Two metal straps hold a rover's battery down, and this part lies between each strap and the battery so that nothing rattles or chafes.

- The strap is 30 mm wide. Its underside is 151 mm long between the legs at its ends, and bends down into them with a 1.9 mm inner radius, which leaves 147 mm flat.
- The battery's top is 150 mm long under the strap, with edges rounded to 4 mm.
- The gap between them is 4 mm.
- The battery weighs 2.4 kg. The rover may tip on its side or roll over, and the two straps share the load.
- The part stays with the strap when the battery is changed.
- Four are needed a year.

Size tolerances on battery and strap can eat into a 4 mm gap or open it, so the filler has to spring. I take foam 6 mm thick. Closed up to 4 mm, it is squeezed by a third, and it still presses if the gap comes out a little wide.

Upside down, the battery's 24 N spreads over two pads of 130 × 30 mm, which is about 3 kPa (24 / 7,800 mm²), a light load for foam.

The pad is as wide as the strap, so no metal edge overhangs the battery. It is 20 mm shorter than the battery's top, which keeps its ends off the rounded edges and out of the strap's bends, where it would wrinkle. Its corners are rounded to 3 mm, so they are less likely to peel. It is cut flat from sheet and bonded to the strap, and lifts away with it.

The part in build123d (millimetres):

```python
"""Battery pad."""

from build123d import *

UP = (0, 0, 1)
battery = (150, 180, 75)
strap_w = 30
pad_t = 6


def outline(corners):
    """A polygon; a corner's third number is its radius."""
    with BuildSketch() as sketch:
        with BuildLine():
            Polyline(*[c[:2] for c in corners], close=True)
        make_face()
        for x, y, *radius in corners:
            if radius:
                fillet(sketch.vertices().sort_by_distance((x, y, 0))[0], radius[0])
    return sketch.sketch


def rectangle(l, w, x=0, y=0, r=None):
    return outline([(x + a * l / 2, y + b * w / 2, *([r] if r else [])) for a, b in ((-1, -1), (1, -1), (1, 1), (-1, 1))])


def pad_blank():
    return rectangle(battery[0] - 20, strap_w, r=3)


blank = pad_blank()
thickness = pad_t

with BuildPart() as piece:
    extrude(blank, thickness, dir=UP)

result = piece.part
```
